When an air cylinder's rod bends, its aluminium piston would rub on the honed steel bore. This ring keeps them apart. Datum: the ring's middle plane.

- The bore is 25 mm in diameter.
- The ring lies in a groove 8.2 mm wide between aluminium flanges 24.6 mm in diameter.
- Its seats are 21.93 mm in diameter and lie from 2.1 to 4.1 mm on each side of the datum. Between them is a magnet, 21.5 mm in diameter, which must carry no load.
- One flange comes off during assembly.
- The piston moves at up to 800 mm/s in air without oil.
- Air must not be trapped under the ring.
- 10,000 a year.

With no oil in the air, I choose PTFE, which slides dry. The ring is turned from tube to 22 mm inside and 24.92 mm outside, so it is 1.46 mm thick. On its seat it leaves 0.075 mm to the bore, while the flanges have 0.2 mm. The ring therefore touches first and can lose 0.125 mm before metal meets metal.

It is 8 mm wide, so it spans the magnet and rests on both aluminium seats. The magnet lies 0.2 mm below them and stays unloaded.

The removable flange means the ring need not be stretched on. It is split so that trapped air can escape and the PTFE can grow when warm. The 1.6 mm cut slants at 30°, which shifts it 4.6 mm round the ring from edge to edge. Some PTFE therefore faces the bore at every angle.

CAD program (CadQuery, mm):

```python
"""Wear ring. PTFE guide band about its middle plane. It is split on the slant, so that it traps no air."""

import cadquery as cq

LEAD_IN = 0.3
WEAR_OD, WEAR_ID, WEAR_W = 24.92, 22, 8
WEAR_GAP, WEAR_SCARF = 1.6, 30  # slanted cut

ring = (
    cq.Workplane("XY")
    .workplane(offset=-WEAR_W / 2)
    .circle(WEAR_OD / 2)
    .circle(WEAR_ID / 2)
    .extrude(WEAR_W)
    .faces("|Z")
    .edges()
    .chamfer(LEAD_IN)
)

gap = (
    cq.Workplane("YZ")
    .rect(WEAR_GAP, 2 * WEAR_W)
    .extrude(WEAR_OD)
    .rotate((0, 0, 0), (1, 0, 0), WEAR_SCARF)
)

result = ring.cut(gap)
```
